- The fixed foot of a prosthetic hand; the hand turns on it. Heights are from its sole, z = 0.
- Forearm adapter under the sole: 12 mm spigot, six M3 screws on a 24 mm circle. Face 55 mm across at most.
- A connector nose, 7 mm across, comes down the axis to z = 1.
- Ball bearing 6803 (17 × 26 × 5): inner ring at z = 4.5 to 9.5. An M16 × 0.75 nut, 2.5 high, draws it down; the ring must not bottom.
- Hardened ring, 30 to 40 mm across and 1.4 thick, top at z = 3. The hand's platform slides on it. A nose of radius 1.6, centred 15 mm from the axis and midway between two adapter screws, keeps it from turning.
- The platform turns round the hub in a 24 mm bore. A cap closes over it at z = 12.7.
- Loads: 10 N m bending, up to 3 N m turning.
- 120 a year.

The bearing journal, the nut's thread and the adapter's pilot must run true to each other, so the hub is turned from 7075 bar with all three in one chucking.

A 47 mm flange, 2.6 mm thick, carries the six M3 threads. The detent ring lies in a recess 1 mm deep and stands 0.4 mm proud, so the platform touches only hardened steel. The recess has 0.1 mm of play and a pocket for the nose.

The bearing's shoulder ends at z = 4.2, 0.3 mm under the inner ring. The nut can therefore always pull the platform onto its seat.

Between journal and thread a groove of 14.5 mm lets the threading tool run out. With the 12 mm bore it leaves the thinnest wall, 1.25 mm. Tilting about the seat's edge, 10 N m pulls on the bearing with 10,000 / 20 = 500 N. On 52 mm² that is a mean 10 MPa, far below what 7075 bears. The surface is anodised, with the fits masked.

The part in CadQuery (millimetres):

```python
"""Wrist hub. The hand's flat foot, a flange: the wearer's own wrist adapter (lamination ring, quick-disconnect plug or 1/2-20 stud plate) is bolted to it."""

import math
import cadquery as cq

LEAD_IN = 0.3


def polar(r, angle):
    return r * math.cos(math.radians(angle)), r * math.sin(math.radians(angle))


PLATFORM_Z = (3, 9.5)
WRIST_BORE = 17
WRIST_W = 5
WRIST_THREAD = 16
WRIST_TAKE_UP = 0.3
WRIST_Z = PLATFORM_Z[1] - WRIST_W
HUB_D, HUB_T, HUB_EDGE, HUB_SHOULDER, HUB_H, HUB_RELIEF, HUB_RELIEF_Z = 47, 2.6, 0.5, 19.5, 12.3, 14.5, (8, PLATFORM_Z[1])
HUB_PILOT, HUB_PCD, HUB_BOLT, HUB_BOLTS = 12, 24, 3, 6  # the forearm's adapter: pilot 12 H7, six M3 on PCD 24, 2.6 deep
INDEX_R = 17.5
TRACK_W = 5
TRACK_T = 1.4
TRACK_NOSE = 1.6
TRACK_PLAY = 0.1
TRACK_Z = PLATFORM_Z[0] - TRACK_T


def track_plan(grow=0):
    """The detent ring from above; a nose between two of the hub's threads clocks it."""
    return (
        cq.Sketch()
        .circle(INDEX_R + TRACK_W / 2 + grow)
        .circle(INDEX_R - TRACK_W / 2 - grow, mode="s")
        .push([polar(INDEX_R - TRACK_W / 2, 180 / HUB_BOLTS)])
        .circle(TRACK_NOSE + grow)
        .reset()
        .clean()
    )


r, journal, stud, shoulder, (low, high) = HUB_D / 2, WRIST_BORE / 2, WRIST_THREAD / 2, WRIST_Z - WRIST_TAKE_UP, HUB_RELIEF_Z
profile = [
    (HUB_PILOT / 2, LEAD_IN),
    (HUB_PILOT / 2 + LEAD_IN, 0),
    (r - HUB_EDGE, 0),
    (r, HUB_EDGE),
    (r, HUB_T),
    (HUB_SHOULDER / 2, HUB_T),
    (HUB_SHOULDER / 2, shoulder),
    (journal, shoulder),
    (journal, low - LEAD_IN),
    (journal - LEAD_IN, low),
    (HUB_RELIEF / 2, low),
    (HUB_RELIEF / 2, high),
    (stud, high),
    (stud, HUB_H - HUB_EDGE),
    (stud - HUB_EDGE, HUB_H),
    (HUB_PILOT / 2, HUB_H),
]
track = cq.Workplane("XY", origin=(0, 0, TRACK_Z)).placeSketch(track_plan(TRACK_PLAY)).extrude(HUB_T - TRACK_Z)

hub = (
    cq.Workplane("XZ")
    .polyline(profile)
    .close()
    .revolve(360, (0, 0, 0), (0, 1, 0))
    .cut(track)
    .faces("<Z")
    .workplane(origin=(0, 0, 0))
    .polarArray(HUB_PCD / 2, 0, 360, HUB_BOLTS)
    .hole(HUB_BOLT)
)

result = hub
```
